A dividing head's crank is a zinc casting that slides across the end of the worm shaft and is clamped there by an M6 screw. Something has to support its back against the shaft's small shoulders.

- The shaft is 13.97 mm in diameter. From the shoulders outward it has two flats, 9.9 mm apart.
- The crank's back stands 1.5 mm in front of the shoulders.
- That back is hollow. It bears on two walls 2.2 mm thick along its 10 mm slot, and on two outer walls, 20.1 mm apart inside and 24.5 mm outside.
- The crank slides over this part each time the user changes hole circle.
- The clamp must resist about 100 N of hand force along the slot (estimated), which takes a screw pull of about 500 N with friction of 0.1 on two faces. Users will tighten further.
- Quantity: 2,000 a year, used among oil and coolant.

The two shoulders left beside the flats offer only about 28 mm² between them. If the zinc sat straight on them, the screw's pull would press into two narrow strips of the slot's walls, and the crank would slide over the dents. A steel disc spreads that pull.

The disc is 24 mm across. It supports the slot's walls over a longer length and reaches almost 2 mm onto the outer walls, yet stays within the crank's 24.5 mm width.

The hole follows the shaft: 14.3 mm round, with flats 10.2 mm apart. The flats are essential, since a plain round hole would drop over the shoulders and support nothing. They also make the disc turn with the shaft.

It is a flat part with a shaped hole, so I laser cut it from 1.5 mm structural steel, the thickness of the space. It needs no bending or machining, and is blackened.

CAD program (build123d, mm):

```python
"""Crank seat."""

from build123d import *

CUT = Mode.SUBTRACT
UP = (Align.CENTER, Align.CENTER, Align.MIN)
SHAFT_D = 14
CRANK_SLOT_W = 10
FLATS = CRANK_SLOT_W - 0.1
CRANK_SEAT_D, CRANK_SEAT_T = 24, 1.5  # a steel washer between the shaft's shoulder and the zinc crank


def steps(start, *lengths, mode=Mode.ADD):
    """Diameters along Z from start, each as (diameter, where it ends)."""
    for d, end in lengths:
        with Locations((0, 0, start)):
            Cylinder(d / 2, end - start, align=UP, mode=mode)
        start = end


with BuildPart() as seat:
    with BuildSketch():
        Circle(SHAFT_D / 2 + 0.15)
        Rectangle(2 * SHAFT_D, FLATS + 0.3, mode=Mode.INTERSECT)
    hole = extrude(amount=CRANK_SEAT_T, mode=Mode.PRIVATE)
    steps(0, (CRANK_SEAT_D, CRANK_SEAT_T))
    add(hole, mode=CUT)

result = seat.part
```
